- Runs along a screw in a robot's gripper and swings two fingers at once, one on each side of the screw.
- Screw: stainless, M8 × 1.25. The nut travels 20 mm and mustn't turn with it.
- Each finger's crank has a 4 mm hardened pin across the gripper. As the nut moves, the pin's distance from the screw's axis changes between 9.0 and 12.9 mm.
- The cranks' links lie to both sides, 20.6 mm apart, and come within 4.5 mm of the middle plane between the fingers.
- Beyond the links, two cheeks stand 29.2 mm apart. Each has a groove in that middle plane, 6.1 mm wide and 3 mm deep, to guide the nut.
- Force along the screw: 1,700 N, 1,950 at peak, shared by both pins.
- Little grease, some dirt.
- 40 a year.

The nut rubs on a stainless screw and on hardened pins, so it is phosphor bronze. It is milled from a block, half from each side, and the M8 thread is tapped through its full 14 mm. At peak that thread carries 1,950/171 mm² = 11 MPa.

The pins move toward and away from the screw, so they need slots, not holes. Each slot is 4.06 mm wide and open at its outer end. Its bottom leaves 2.5 mm of bronze beside the thread. Over the 20 mm body width, a pin presses with 975/(4 × 20) = 12 MPa.

Two wings, 6 mm thick, pass between the cranks into the cheeks' grooves and stop the nut from turning. Beside a slot the body is 5 mm thick. With the pin furthest out, it bends at 975 × 6.4/82 = 76 MPa.

The part in build123d (millimetres):

```python
"""Grip nut."""

from build123d import *

CHEEK_Z = 14.6
CRANK_PIN = 4
FINGER_W = 20
NUT_LONG, NUT_HIGH, NUT_WING, GRIP_SCREW = 14, 32, 6, 8
X = Vector(1, 0, 0)
Z = Vector(0, 0, 1)
DOWN = (Align.CENTER, Align.CENTER, Align.MAX)
CUT = Mode.SUBTRACT


def at(point, way=Z):
    """A place whose z points along way: out of a hole, or toward a screw's head."""
    return Location(Plane(origin=point, z_dir=way))


def outline(points, radius=0):
    """A polygon; a point's third value, or else radius, rounds its corner."""
    twice_area = sum(a[0] * b[1] - a[1] * b[0] for a, b in zip(points, points[1:] + points[:1]))
    with BuildSketch() as sketch:
        Polygon(*[p[:2] for p in points][::1 if twice_area > 0 else -1], align=None)
        for p in points:
            if r := p[2] if len(p) > 2 else radius:
                fillet(sketch.vertices().sort_by_distance((p[0], p[1], 0))[0], r)
    return sketch.sketch


def oblong(x0, x1, y0, y1, radius=0):
    return outline([(x0, y0), (x1, y0), (x1, y1), (x0, y1)], radius)


def slot(a, b, wide):
    with BuildSketch() as sketch:
        SlotCenterPoint(((a[0] + b[0]) / 2, (a[1] + b[1]) / 2), b, wide)
    return sketch.sketch


def layer(sketch, z0, z1, mode=Mode.ADD, plane=Plane.XY):
    """Extrudes the sketch from z0 to z1 above the plane."""
    extrude(plane.offset(z0) * sketch, amount=z1 - z0, dir=plane.z_dir, mode=mode)


def drill(places, d, depth):
    with Locations(*places):
        Cylinder(d / 2, depth, align=DOWN, mode=CUT)


wide = CRANK_PIN + 0.06
with BuildPart() as nut:
    layer(oblong(-NUT_LONG / 2, NUT_LONG / 2, -NUT_HIGH / 2, NUT_HIGH / 2, 1), -FINGER_W / 2, FINGER_W / 2)
    layer(slot(((NUT_WING - NUT_LONG) / 2, 0), ((NUT_LONG - NUT_WING) / 2, 0), NUT_WING), -CHEEK_Z - 2.8, CHEEK_Z + 2.8)
    for s in (-1, 1):
        layer(slot((0, s * 8.5), (0, s * NUT_HIGH), wide), -FINGER_W / 2, FINGER_W / 2, CUT)
    drill([at((NUT_LONG / 2, 0, 0), X)], GRIP_SCREW, NUT_LONG)

result = nut.part
```
